- Job: closes a service opening in the floor of a wheeled robot's chassis, and carries a motor driver that comes out with it.
- Datum: centre of the opening, x along the robot.
- Opening: 176 (x) x 164 mm (y). The floor round it is flat for 130 mm to each side in y.
- Floor threads: four M5 at x ±72, y ±94.
- A foam seal, 1 mm thick when squeezed, lies between. It has a 10 mm stop washer at each screw.
- Driver: 130 x 90 x 40 mm, 0.58 kg, M4 holes at x ±73, y ±33. It must stand at least 8 mm clear of the plate.
- Environment: damp soil below, condensation inside that must run out.
- Ground lies about 100 mm below.
- 40 a year.

A flat cover is enough here: the driver weighs 0.58 kg and the seal needs only an even edge. I cut it by laser from 2.66 mm S235 and powder coat it against the damp.

At 196 x 208 mm it laps the opening by 10 mm in x and 22 mm in y. The wider lap takes the M5 screws, which lie outside the opening, and leaves 10 mm from screw to edge, so the stop washers bear fully. The screw holes are 5.5 mm.

Four 7.1 mm holes take pressed-in M4 standoffs, 12 mm long with the part in the sheet, that hold the driver 9 mm above the plate. Two 5 mm drains lie in opposite corners, inside the seal, so one of them is near the low side when the robot leans. Corners are rounded to 8 mm.

The part in CadQuery (millimetres):

```python
"""Belly plate."""

import cadquery as cq

BODY_T = 2.66
CLEAR = {2: 2.4, 2.5: 2.9, 3: 3.4, 4: 4.5, 5: 5.5, 6: 6.6, 8: 9, 10: 11}
BELLY_PLATE = (196, 208)
BELLY_PITCH = (144, 188)
DRAIN_D = 5
DRAINS = [(-80, 74), (80, -74)]
WHEEL_DRIVER = (130, 90, 40)
EAR = 16


def square_of(pitch, across=None):
    return [(a * pitch / 2, b * (across or pitch) / 2) for a in (-1, 1) for b in (-1, 1)]


CLINCH_POST = 7.1  # shank of an M4 clinch standoff


def ear_holes(box):
    return square_of(box[0] + EAR, box[1] - 24)


result = (
    cq.Workplane("XY")
    .box(*BELLY_PLATE, BODY_T, centered=(True, True, False))
    .edges("|Z")
    .fillet(8)
    .faces(">Z")
    .workplane(origin=(0, 0, BODY_T))
    .pushPoints(square_of(*BELLY_PITCH))
    .hole(CLEAR[5])
    .pushPoints(ear_holes(WHEEL_DRIVER))
    .hole(CLINCH_POST)
    .pushPoints(DRAINS)
    .hole(DRAIN_D)
)
```
